A regulator's knob turns this part, which stays at one height and drives a non-turning nut, tapped M8 × 1.25 left-hand, down onto a spring of up to 1,230 N; clockwise must raise the pressure, with at most 2 N·m by hand. From the underside of the bonnet's 4 mm roof, which has a Ø14.3 hole, a steel washer and a PTFE washer (Ø14.5 × Ø21, friction 0.08) reach 3.5 mm down, and the 11 mm high nut, whose top 2.5 mm is recessed clear of the thread, moves its top from 6 to 18 mm down, ending on a washer held by an M4 × 6 screw. Above the roof, the knob's 12 mm hexagon socket spans 4.4 to 13.2 mm up from that same underside and must still drive when raised by 3.5 mm; 60,000 a year, greased, −5 to 60 °C.

Friction decides whether a bare hand can turn this. At 1,230 N the greased M8 thread takes about 1,230 × 3.6 × 0.195 = 0.86 N·m. The collar on its PTFE washer adds 1,230 × 0.08 × 8.6 = 0.85 N·m, so the sum stays under 2 N·m.

The collar is Ø21 to spread the load over most of the washer, at roughly 8 MPa. It is 2.5 mm thick and also stops the nut at the top. A Ø14 journal above it turns in the roof. The 12 mm hexagon is 8.5 mm long, so 4.6 mm still drives when the knob is raised.

The lower end is tapped M4 right-hand. When the nut reaches the stop washer, its drag tightens that screw. At full load the weakest section, a Ø6.47 core with a Ø3.3 hole, sees 1,230 / 24.3 = 51 MPa.

Shank, collar, journal and hexagon are steps along one axis, which suits cold heading in C10C. The thread is rolled up to 2 mm below the collar, where the nut's recess clears its run-out, and the screw is zinc-plated.

The model, in FreeCAD:

```python
"""Adjusting screw, upright as fitted; the underside of the bonnet's roof lies at Z = 81."""

import FreeCAD as App
import Part
from FreeCAD import Vector
from math import cos, pi, sin

ROOF_Z = 81
TOWER_TOP = 85
LEAD_D = 8
WASHER_Z, SLIP_T = ROOF_Z - 2.5, 1  # an M14 washer spreads the spring's force; the collar turns on a PTFE washer under it
COLLAR_TOP = WASHER_Z - SLIP_T
COLLAR_R, COLLAR_Z, JOURNAL_R = 10.5, COLLAR_TOP - 2.5, 7
HEX_AF, HEX_TOP = 12, 93.5
NUT_H = 11
NUT_TRAVEL = 12
LEAD_TIP = COLLAR_Z - NUT_H - NUT_TRAVEL
STOP_D, STOP_CORE, STOP_THREAD, STOP_DRILL = 4, 3.3, 6.5, 9  # M4 right-hand, so that the nut's drag tightens it


def rod(radius, z0, z1):
    """A round boss or bore from z0 to z1."""
    return Part.makeCylinder(radius, z1 - z0, Vector(0, 0, z0))


lead = rod(LEAD_D / 2, LEAD_TIP, COLLAR_Z)
collar = rod(COLLAR_R, COLLAR_Z, COLLAR_TOP)
collar = collar.makeFillet(0.5, [e for e in collar.Edges if isinstance(e.Curve, Part.Circle)])
journal = rod(JOURNAL_R, COLLAR_TOP, TOWER_TOP)

hex_r = HEX_AF / 2 / cos(pi / 6)
corners = [Vector(hex_r * cos(i * pi / 3), hex_r * sin(i * pi / 3), TOWER_TOP) for i in range(6)]
hexagon = Part.Face(Part.makePolygon(corners + corners[:1]))
head = hexagon.extrude(Vector(0, 0, HEX_TOP - TOWER_TOP))

screw = lead.multiFuse([collar, journal, head]).removeSplitter()
screw = screw.cut(rod(STOP_D / 2, LEAD_TIP, LEAD_TIP + STOP_THREAD))
screw = screw.cut(rod(STOP_CORE / 2, LEAD_TIP, LEAD_TIP + STOP_DRILL))

result = screw
Part.show(result)
```
